Upper rear skin of a classroom robot, with its controls. Datum: middle of the outer face at floor level; x to the right seen from behind, z up, y inward. 100 a year.
- Covers a 196 mm rear face and two 73.5 mm corner faces at 45°.
- Profile shared with the side skins: from z = 146 upright to 209, then leaning in 30° to 243.5.
- Keyed 22 mm emergency stop on the slope, x = 0, 21.5 mm up it. Keyed 22 mm selector at (−72, 185); 19 mm button at (72, 185).
- Each face has two 16 mm sensor cans, 13 mm either side of its middle, z = 172.
- The lower skin, welded on, has a wall at y = 18.5 with slots 20.4 x 1.9 mm at x ±71, z = 146.75.
- A palm strikes the stop with 150 N. The top plate backs the rim at y = 21.2, for x from 15 to 30 on both sides.

I fold all three faces from one sheet of 1.5 mm aluminium 5052-H32, which saves two visible weld seams at the corners. The lower returns and the bevels are bent first, each across all three faces in one stroke, and the two upright corners last. Mitred flange ends let those corners close.

Struck square to the slope, 150 N pushes 130 N inward and 75 N down. The bevel runs right up to the top plate's two lands, so the rim leans on them and the sheet doesn't take the blow alone.

The lower edge turns in 10 mm. Two tongues, 34 mm wide, run on until they stop against the lower skin's wall, and 20 mm tabs on them enter its slots. That sets depth, height and side for welding.

Control holes are 22.5 and 19.4 mm, the larger two with a 3.2 mm key notch at the top. Sensor holes are 17 mm.

The model, in CadQuery:

```python
"""Rear upper panel."""

import math
import cadquery as cq

RIGHT, LEFT = SIDES = (-1, 1)
TAN_MITRE = math.tan(math.radians(22.5))
WIDTH = 300
CORNER = 52
END_HALF = WIDTH / 2 - CORNER
CORNER_HALF = CORNER / math.sqrt(2)
SKIN = SKIN_R = 1.5  # fairing sheet and its inside bend radius
SEAM = 0.25  # half the gap of a mitre
RIM_Z = 243.5
BEVEL_Z = 209
BEVEL_ANGLE = 30
BAND_TOP = 146
LOWER_SHIFT = 3.5  # the shell below the light band stands this far back
LEDGE = 22
ROOF, TONGUE, TONGUE_TAB = 10, (54, 88), (61, 81)  # an upper end panel turns in over the light band, and its tongues plug into the lower one
STOP_ALONG = 21.5
PANEL_HOLE, PANEL_KEY, BUTTON_HOLE = 22.5, (3.2, 13), 19.4  # 22 mm controls with the key of IEC 60947-5-1, and a 19 mm button
CONTROL_X, CONTROL_Z = 72, 185
SONAR_Z = 172
CAN_PITCH = 26
CAN_HOLE = 17
BEVEL = cq.Plane(
    origin=(0, 0, BEVEL_Z),
    xDir=(1, 0, 0),
    normal=(0, -math.cos(math.radians(BEVEL_ANGLE)), math.sin(math.radians(BEVEL_ANGLE))),
)


def setback(angle):
    return (SKIN_R + SKIN) * math.tan(math.radians(angle) / 2)


WALL_LOW, WALL_HIGH = BAND_TOP + setback(90), BEVEL_Z - setback(BEVEL_ANGLE)  # the flat between the bends
BEND_AXIS = SKIN_R + SKIN  # depth of a bend's centre line


def mitre(half, depth):
    """Half the length of a face, that deep inside the shell."""
    return half - depth * TAN_MITRE - SEAM


def mitred(half, angle, length):
    """Half lengths, at root and tip, of a flange that meets its neighbours at both ends of a face."""
    heading = math.radians(angle)
    return [mitre(half, y * math.sin(heading) + SKIN * math.cos(heading)) for y in (setback(angle), length)]


def bend(z, x0, x1, angle, direction):
    """A bend along x that starts at height z and turns inward, upward (1) or downward (-1)."""
    return (
        cq.Workplane("XY", origin=(0, 0, z))
        .moveTo((x0 + x1) / 2, SKIN / 2)
        .rect(x1 - x0, SKIN)
        .revolve(angle, (0, BEND_AXIS), (-direction, BEND_AXIS))
    )


def flange(root, tip, near, far):
    """Outline of a flange."""
    return [(-root, near), (root, near), (tip, far), (-tip, far)]


def upper_face(half, x0, x1):
    """Sensor wall and bevel of one face, and its return over the light band."""
    wall = (
        cq.Workplane("XZ")
        .moveTo((x0 + x1) / 2, (WALL_LOW + WALL_HIGH) / 2)
        .rect(x1 - x0, WALL_HIGH - WALL_LOW)
        .pushPoints([(side * CAN_PITCH / 2, SONAR_Z) for side in SIDES])
        .circle(CAN_HOLE / 2)
        .extrude(-SKIN)
    )

    length = (RIM_Z - BEVEL_Z) / math.cos(math.radians(BEVEL_ANGLE))
    root, tip = mitred(half, BEVEL_ANGLE, length)
    bevel_bend = bend(WALL_HIGH, max(-root, x0), min(root, x1), BEVEL_ANGLE, 1)
    bevel = (
        cq.Workplane(BEVEL)
        .polyline(flange(root, tip, setback(BEVEL_ANGLE), length))
        .close()
        .extrude(-SKIN)
    )

    root, tip = mitred(half, 90, ROOF)
    roof_bend = bend(WALL_LOW, -root, root, 90, -1)
    roof = (
        cq.Workplane("XY", origin=(0, 0, BAND_TOP))
        .polyline(flange(root, tip, setback(90), ROOF))
        .close()
        .extrude(SKIN)
    )
    return wall.union(bevel_bend).union(bevel).union(roof_bend).union(roof)


def upright_bend(side):
    """The 45 degree bend between the middle face of an end fairing and a corner face."""
    return (
        cq.Workplane("YZ", origin=(side * (END_HALF - setback(45)), 0, 0))
        .moveTo(SKIN / 2, (WALL_LOW + WALL_HIGH) / 2)
        .rect(SKIN, WALL_HIGH - WALL_LOW)
        .revolve(45, (BEND_AXIS, 0), (BEND_AXIS, side))
    )


def end_upper_panel(reach):
    """Three faces over a light recess whose upstand lies that far in. Two tongues stop on it, and their tabs set the height and the side for the weld."""
    bent, free = setback(45), CORNER_HALF - mitre(CORNER_HALF, SKIN)
    panel = upper_face(END_HALF, bent - END_HALF, END_HALF - bent)
    tongue = [(TONGUE[0], ROOF), (TONGUE[1], ROOF), (TONGUE[1], reach), (TONGUE_TAB[1], reach), (TONGUE_TAB[1], reach + SKIN),
              (TONGUE_TAB[0], reach + SKIN), (TONGUE_TAB[0], reach), (TONGUE[0], reach)]
    corner_spans = {RIGHT: (free - CORNER_HALF, CORNER_HALF - bent), LEFT: (bent - CORNER_HALF, CORNER_HALF - free)}
    for side in SIDES:
        wing = (
            upper_face(CORNER_HALF, *corner_spans[side])
            .rotate((0, 0, 0), (0, 0, 1), 45 * side)
            .translate((side * (END_HALF + CORNER / 2), CORNER / 2, 0))
        )
        plug = (
            cq.Workplane("XY", origin=(0, 0, BAND_TOP))
            .polyline([(side * x, y) for x, y in tongue])
            .close()
            .extrude(SKIN)
        )
        panel = panel.union(upright_bend(side)).union(wing).union(plug)
    return panel


panel = end_upper_panel(LEDGE - LOWER_SHIFT)

# stop on the bevel and selector on the wall, each with its key
for plane, x, y in ((BEVEL, 0, STOP_ALONG), ("XZ", -CONTROL_X, CONTROL_Z)):
    panel = panel.cut(
        cq.Workplane(plane)
        .center(x, y)
        .circle(PANEL_HOLE / 2)
        .extrude(-SKIN)
        .moveTo(0, PANEL_KEY[1] / 2)
        .rect(*PANEL_KEY)
        .extrude(-SKIN)
    )

# button
panel = panel.cut(cq.Workplane("XZ").center(CONTROL_X, CONTROL_Z).circle(BUTTON_HOLE / 2).extrude(-SKIN))

result = panel
```
